Design the drive wheel's core for a 5.5 kg robotic mower. Measure outward from the wheel's inner edge.

The motor shaft has an 8 mm seat with one flat, 7 mm across, that ends at 29 mm; an M6 thread follows for a washer and nut. A washer on the shaft's shoulder gives you a stop at 5 mm. A soft lugged tread gets moulded round the core afterwards. Its base is 160 mm across, its lugs reach 178 mm, and it runs from 2 to 44 mm; it must not slip round. A cover closes the outside and backs the tread from 38 mm on, held by three 2.9 mm screws put in from the inner side at 69 mm radius.

Peak torque is 4 N m, and a drop puts 80 N on the tread. Wet grass, sun, stones. We build 80,000 of these wheels a year.

The shaft's flat settles the material. It is 5.3 mm wide and 24 mm long, so 4 N m, spread evenly along it, presses its edge with about 12 × 4000 / (5.3² × 24) = 71 MPa, before the nut's clamping helps. Polypropylene yields near 30 MPa. I take nylon with 30 % glass, and the hub still needs a torque test. The bore's draft decides how evenly it bears that: 0.6°, as on the ribs, would open the flat by 0.13 mm from the middle to each end, so the middle would take most of the load, at well over 71 MPa. I give the bore 0.1°, which opens it by only 0.02 mm. The 4 mm of nylon behind the edge give about 71 × 4 / 6000 = 0.05 mm, so the ends bear too, and the middle takes about a fifth more than the mean, some 85 MPa. With so little draft, the bore's two core pins must be polished lengthwise.

The hub runs from 5 to 29.5 mm, half a millimetre past the seat, so the nut clamps plastic and not the shaft's step. A 2.5 mm web joins it to the rim, and six ribs, 2.2 mm thick, stiffen the web from the inner side.

The rim is 152 mm across and about 3 mm thick, which leaves 4 mm for the tread. A low flange at the inner edge stops the tread sideways, and six keys, 1.3 mm proud, stop it from turning. Rim, ribs and bore all have draft along the axis, so two mould plates form it.

CAD program (FreeCAD, mm):

```python
"""Wheel."""

import math

import FreeCAD as App
import Part
from FreeCAD import Vector

DRAFT = 1
RIM_R = 76
DISC_Z, DISC_T, RIM_Z, HUB_Z = 27, 2.5, 38, 5
COVER_SCREW_R = 69
AXLE_SEAT_D = 8
AXLE_FLAT = 7

ORIGIN, AXIS_Z = Vector(0, 0, 0), Vector(0, 0, 1)


def lean(height, draft=DRAFT):
    return abs(height) * math.tan(math.radians(draft))


def oblong(x, y, wide, long, z):
    """A closed rectangular wire centred on (x, y) at height z."""
    corners = [Vector(x + a * wide / 2, y + b * long / 2, z) for a, b in ((1, -1), (1, 1), (-1, 1), (-1, -1))]
    return Part.makePolygon(corners + corners[:1])


def block(x, y, wide, long, z0, z1, draft=DRAFT):
    """The oblong at z0, drawn to z1 with draft; a negative draft widens it."""
    inset = 2 * lean(z1 - z0, draft)
    return Part.makeLoft([oblong(x, y, wide, long, z0), oblong(x, y, wide - inset, long - inset, z1)], True, True)


def peg(x, y, d, z0, z1, draft=DRAFT):
    """A round boss or core pin of diameter d at z0, drawn to z1 with draft."""
    return Part.makeCone(d / 2, d / 2 - lean(z1 - z0, draft), abs(z1 - z0), Vector(x, y, z0), Vector(0, 0, z1 - z0))


def d_shape(d, flat, z0, z1, draft):
    """A round bar with one flat, which faces +X."""
    return peg(0, 0, d, z0, z1, draft).cut(block(flat, 0, d, d, z0, z1, -draft))


def spun(profile):
    """A solid of revolution about Z from corners (r, z)."""
    points = [Vector(r, 0, z) for r, z in profile]
    return Part.Face(Part.makePolygon(points + points[:1])).revolve(ORIGIN, AXIS_Z, 360)


def polar(shape, count, start=0):
    """Copies of a shape, evenly spaced about Z."""
    return [shape.rotated(ORIGIN, AXIS_Z, start + k * 360 / count) for k in range(count)]


def rim_r(z):
    return RIM_R - lean(z - 2, 0.75)


def tyre_keys():
    return polar(block(RIM_R - 0.3, 0, 3.2, 4, 2, RIM_Z - 4, 0.75), 6, 30)


face, r = DISC_Z + DISC_T, RIM_R
wheel = spun([(0, HUB_Z), (7.2, HUB_Z), (7.6, DISC_Z), (r - 3.4, DISC_Z), (r - 2.8, 0), (r + 2.9, 0), (r + 3, 2), (r, 2), (rim_r(RIM_Z), RIM_Z), (r - 2.9, RIM_Z), (r - 3.1, face), (0, face)])
ribs = polar(block(40.2, 0, 68, 2.2, DISC_Z + 1, 13, 0.6), 6, 30)
wheel = wheel.multiFuse(tyre_keys() + ribs).removeSplitter()

axle_seat = [d_shape(AXLE_SEAT_D + 0.1, AXLE_FLAT + 0.1, (HUB_Z + face) / 2, end, -0.1) for end in (HUB_Z, face)]  # hardly any draft, so that the flat bears along its whole length
screw_holes = polar(peg(COVER_SCREW_R, 0, 3.3, DISC_Z, face), 3)
for tool in axle_seat + screw_holes:
    wheel = wheel.cut(tool)

result = wheel.removeSplitter()
Part.show(result)
```
